This is one of two rails of a stacker's moving mast. Heights are from the rail's lower end, which stands 85 mm above the floor when lowered and may go no lower.

Outside, the rail nests 7 mm into the mouth of a fixed channel, 106 mm wide inside. Two roller stubs with 29.8 mm spigots sit on its outer face at 60 and 810 mm. Inside, it guides two carriage rollers, 75.2 mm in diameter, 25 mm wide and 550 mm apart. They push fore and aft in opposite directions with 11 kN each. At full lift the upper one stands at 1,825 mm. A stop must catch it after 10 mm of overrun.

A fixed pad bears on the rail's front face between 2,105 and 2,185 mm above the floor, and must find the rail there even when it is lowered. We build 400 rails a year.

Rollers inside and a nest outside call for a channel, and rolled mast section comes ready to saw. I take 102 × 40 mm with 13 mm walls. That leaves 2 mm on each side in the fixed channel, and 76 mm inside for the 75.2 mm rollers.

The roller couple bends the rail with 11 kN × 0.55 m = 6.05 kN m. At a section modulus of 50,000 mm³ that is 121 MPa. The lower roller also bends the flange that it pushes on. The flange's root, as a long plate held along one edge, takes about 0.4 N mm per mm for each newton: 0.4 × 11,000 × 6 / 13² = 156 MPa. On the flange's outer face the two stresses cross with opposite signs and come to 240 MPa, so S355 has a factor of about 1.5.

The length is 2,105 mm. The lowered rail then ends 2,190 mm above the floor, 5 mm over the pad.

Two 30 mm holes in the web locate the roller stubs. They lie on the neutral axis, where they cost little strength. An M10 thread at 1,880.6 mm takes a stop screw. Its 16 mm head meets the upper roller after exactly 10 mm: 1,825 + 10 + 37.6 + 8.

The model, in CadQuery:

```python
"""Inner upright. z is the height above the floor, with the rail drawn 78 mm up from its lowered place: its lower end lies at z = 163. Fore and aft run along x."""

import cadquery as cq

INNER = (102, 40, 13)
INNER_L = 2105
STROKE, RAM_UP = 1205, 78  # the ram's travel, and how much of it is used as drawn
INNER_LOW = 85 + RAM_UP
ROLLER_PLAY = 0.8
CARRIAGE_ROLLER_D = INNER[0] - 2 * INNER[2] - ROLLER_PLAY
MAST_ROLLER_Z = (INNER_LOW + 60, INNER_LOW + 810)
STUB_SPIGOT = 30
FORK_LOWERED = 90
FORK_TOP = FORK_LOWERED + 2 * RAM_UP
CHEEK_LOW = FORK_TOP + 15
CARRIAGE_ROLLER_Z = (CHEEK_LOW + 50, CHEEK_LOW + 600)
OVERRUN = 10  # the ram reaches its end before the carriage can meet its stop screws
CARRIAGE_STOP_Z = CARRIAGE_ROLLER_Z[1] - RAM_UP + STROKE + OVERRUN + CARRIAGE_ROLLER_D / 2 + 8


def drill(d, heights, depth):
    """Round holes through the back, from y = 0 toward +y."""
    return cq.Workplane("XZ").pushPoints([(0, z) for z in heights]).circle(d / 2).extrude(-depth)


def both_sides(half):
    return half + [(-x, y) for x, y in reversed(half)]


def channel(size, z0, z1):
    """Rolled mast section, back on y = 0, flanges toward +y; without its root radii of 3"""
    depth, flange, wall = size
    half = [(depth / 2, 0), (depth / 2, flange), (depth / 2 - wall, flange), (depth / 2 - wall, wall)]
    return cq.Workplane("XY").workplane(offset=z0).polyline(both_sides(half)).close().extrude(z1 - z0)


upright = (
    channel(INNER, INNER_LOW, INNER_LOW + INNER_L)
    .cut(drill(STUB_SPIGOT, MAST_ROLLER_Z, INNER[2]))
    .cut(drill(10, [CARRIAGE_STOP_Z], INNER[2]))
)

result = upright
```
